On each drive of a tracked carrier this piece covers the joint between gearbox and motor and fixes the place of a thermal switch. Measured from the gearbox's front face, a metal mount surrounds the first 8 mm. The gearbox, 36 mm in diameter, runs on to 39.5 mm, and the motor can behind it is 35.8 mm. The switch, 3.5 x 7 x 15 mm, lies flat on the can from 41.5 mm on and must touch it; glue holds it there. The basket's end wall stands 39 mm from the motor's axis. There is no load but its own weight and the shaking of the drive. The switch opens at 65 °C. Four a year.

It carries nothing and must slip over a bought motor, so a plain tube is enough. Unloaded PETG keeps its shape at the 65 °C where the switch opens. Printed upright and all wall, the tube needs no support.

The bore is 36.4 mm, which leaves 0.2 mm round the gearbox for glue. With 42 mm outside the wall is 2.8 mm, and the tube stays 18 mm clear of the basket. It starts against the mount and is 45 mm long, so it bridges the joint and covers the first 13 mm or so of the can. The rest of the can stays open to the air.

A slot 7.4 mm wide runs in from the far end to just before the switch. It holds the 7 mm switch sideways and lets it lie on the bare can. The switch stands out 3.5 mm at the end, where its leads leave. A fine groove runs round the outside.

The part in build123d (millimetres):

```python
"""Motor sleeve. z = 0 is its end against the mount, 8 mm behind the gearbox's front face; z runs towards the motor can."""

from build123d import *

LEAD_IN = 0.5
SLIP = 0.2
GEAR_L = 39.5
CUT_OUT, CUT_OUT_AT = (3.5, 7, 15), 2  # the thermal switch, and how far along the can it begins
MOUNT_T = 8
SLEEVE_D = 42
SLEEVE_L = 45
SLEEVE_SEAM = 14
SLEEVE_BORE = 36.4
CORNER = (Align.MIN, Align.MIN, Align.MIN)


def block(low, high, mode=Mode.ADD):
    """A box between two corners, in the open part."""
    with Locations(tuple(map(min, low, high))):
        Box(*(abs(b - a) for a, b in zip(low, high)), align=CORNER, mode=mode)


with BuildPart() as sleeve:
    with BuildSketch(Plane.XZ):
        with Locations((SLEEVE_BORE / 2, 0)):
            Rectangle((SLEEVE_D - SLEEVE_BORE) / 2, SLEEVE_L, align=(Align.MIN, Align.MIN))
        chamfer(vertices(), LEAD_IN)
        with Locations((SLEEVE_D / 2, SLEEVE_SEAM)):
            RegularPolygon(0.7, 4, mode=Mode.SUBTRACT)
    revolve(axis=Axis.Z)
    half = CUT_OUT[1] / 2 + SLIP
    block((0, -half, GEAR_L + CUT_OUT_AT - MOUNT_T - LEAD_IN), (SLEEVE_D, half, SLEEVE_L), Mode.SUBTRACT)  # locates the thermal switch

result = sleeve.part
```
